Between a manipulator's elbow spindle and its forearm sits one connecting piece, on top of a 7.5 mm brake disc. It carries the whole forearm. Datum: the spindle's axis.

- Below: a spigot of 39.96 mm, and six M12 threads on a 66 mm circle in the spindle, reached through the disc.
- Above: the forearm's flange, 244 mm across, with an 88 mm opening in its middle and six 13.5 mm holes. The holes lie at a radius of 95 mm, at 54°, 90° and 126° on each side of the arm.
- A stop peg hangs under the disc, 88 mm from the axis and opposite the arm. Its M12 screw comes from above, where the flange covers it.
- Tipping moment: about 2.6 kN·m.
- The forearm must come off without disturbing the bearings. 60 a year.

Two separate rings of screws meet the last need: the inner six hold this plate to the spindle, the outer six hold the forearm to the plate. The inner heads reach a radius of 42 mm and stand free in the flange's 88 mm opening.

The plate is 15 mm S355, 224 mm across, laser-cut. Its outer holes are tapped M12 right through, so nobody has to hold a nut. With the plate tipping about its rim, the worst outer screw sees about 5 kN. On the inner ring, tipping about the spindle's edge, it is about 13 kN. Both are modest for high-strength M12 screws.

The peg's screw lies under the flange, so its hole is countersunk to bring the head flush. The centre is bored to 40 mm in the lathe, with a lead-in below for the spigot.

CAD program (build123d, mm):

```python
"""Elbow hub."""

import math
from build123d import *

def sin(degrees):
    return math.sin(math.radians(degrees))


def cos(degrees):
    return math.cos(math.radians(degrees))


def ring(across, count, start=0):
    """Places evenly spaced on a circle."""
    return [(across / 2 * cos(start + k * 360 / count), across / 2 * sin(start + k * 360 / count)) for k in range(count)]


PLATE = 15
LEAD_IN = 0.5
CLEAR = {5: 5.5, 6: 6.6, 8: 9, 10: 11, 12: 13.5, 16: 18}
SUNK_HEAD = {5: 11.2, 6: 13.44, 12: 26.88}  # ISO 10642
ELBOW_STOPS = 176
ELBOW_SPIGOT = 40
ELBOW_SPINDLE_BOLTS, ELBOW_PEG = ring(66, 6), [(-ELBOW_STOPS / 2, 0)]
HUB_D = 224
ROOT_SCREWS = [(95 * cos(a), side * 95 * sin(a)) for side in (-1, 1) for a in (54, 90, 126)]
RISE, SINK = (Align.CENTER, Align.CENTER, Align.MIN), (Align.CENTER, Align.CENTER, Align.MAX)


def holes(places, d, plane=Plane.XY):
    """Holes right through; a tapped one has its thread's diameter."""
    with Locations(plane), Locations(*places):
        Cylinder(d / 2, 2000, mode=Mode.SUBTRACT)


def countersink(places, d, mouth, plane):
    with Locations(plane), Locations(*places):
        Cone(d / 2, mouth / 2, (mouth - d) / 2, align=SINK, mode=Mode.SUBTRACT)


def bored(places, d, face=0):
    """Bored holes through a plate, with a lead-in on the face at that height, from which the pin or spigot enters."""
    holes(places, d)
    for x, y in places:
        countersink([(0, 0)], d, d + 2 * LEAD_IN, Plane((x, y, face), z_dir=(0, 0, 1 if face else -1)))


with BuildPart() as hub:
    Cylinder(HUB_D / 2, PLATE, align=RISE)
    bored([(0, 0)], ELBOW_SPIGOT)
    holes(ELBOW_SPINDLE_BOLTS + ELBOW_PEG, CLEAR[12])
    countersink(ELBOW_PEG, CLEAR[12], SUNK_HEAD[12], Plane.XY.offset(PLATE))
    holes(ROOT_SCREWS, 12)

result = hub.part
```
